On a push-together toy car, something must fill the gap between each wheel and the side rail, so that the rail can't drift outwards off its shafts. Taking the wheel's inner face as zero, the rail's outer face lies at 7.5 mm, but around the axle the rail is cut back to 9.75 mm; the wall of that recess stands 3.4 mm from the axle's centre, and a small key on its floor, 0.7 mm high, comes within 3.1 mm of the centre. The axle is a 3.78 mm plastic journal that turns with the wheel while the rail stands still, only light hand forces act, a child slides the piece on, and 800,000 are needed a year.

Stopping at the rail's outer face would leave the cut-back end of the rail free to move by more than 2 mm. So the piece has a nose that reaches into the recess and ends at 9.45 mm, 0.3 mm from its floor. That is how far the rail can drift outwards.

The nose is 6.2 mm across, which clears the recess wall by 0.3 mm. Its last 1.5 mm is a cone down to 5.1 mm, since a straight nose would rub on the key. The body is 7 mm across and 7.2 mm long, and keeps 0.3 mm from the rail's face.

It lies loose. The bore is 4 mm at the nose and opens to 4.2 near the wheel, so that the core pin draws out. ABS is enough for so light a rub. It is injection moulded, parted at the face that meets the wheel, and needs no slide.

CAD program (CadQuery, mm):

```python
"""Wheel spacer. Lies loose on the axle. Its nose reaches into the rail's half lap, and keeps the rails from spreading."""

import cadquery as cq

HOLE = 4
LEAD_IN = 0.3
DRAFT = 1
RAIL_IN = 22
RAIL_T = 4.5
RAIL_OUT = RAIL_IN + RAIL_T
SLEEVE_D = 7
WHEEL_Y = 36.5
WHEEL_W = 5
SPACER_L = WHEEL_Y - WHEEL_W / 2 - RAIL_OUT - 0.3
SPACER_NOSE_D, SPACER_CONE = 6.2, (0.55, 1.5)  # the cone clears the lap's keys


def turned(*points):
    """A solid of revolution about z from (radius, z) points."""
    return cq.Workplane("XZ").polyline(points).close().revolve(360, (0, 0), (0, 1))


nose, end = SPACER_NOSE_D / 2, SPACER_L + RAIL_T / 2
spacer = (
    cq.Workplane("XY")
    .circle(SLEEVE_D / 2)
    .extrude(SPACER_L, taper=DRAFT / 2)
    .union(turned((0, SPACER_L), (nose, SPACER_L), (nose, end - SPACER_CONE[1]), (nose - SPACER_CONE[0], end), (0, end)))
    .cut(turned((0, 0), (HOLE / 2 + LEAD_IN, 0), (HOLE / 2 + 0.1, 0.2), (HOLE / 2, end), (0, end)))
)

result = spacer
```
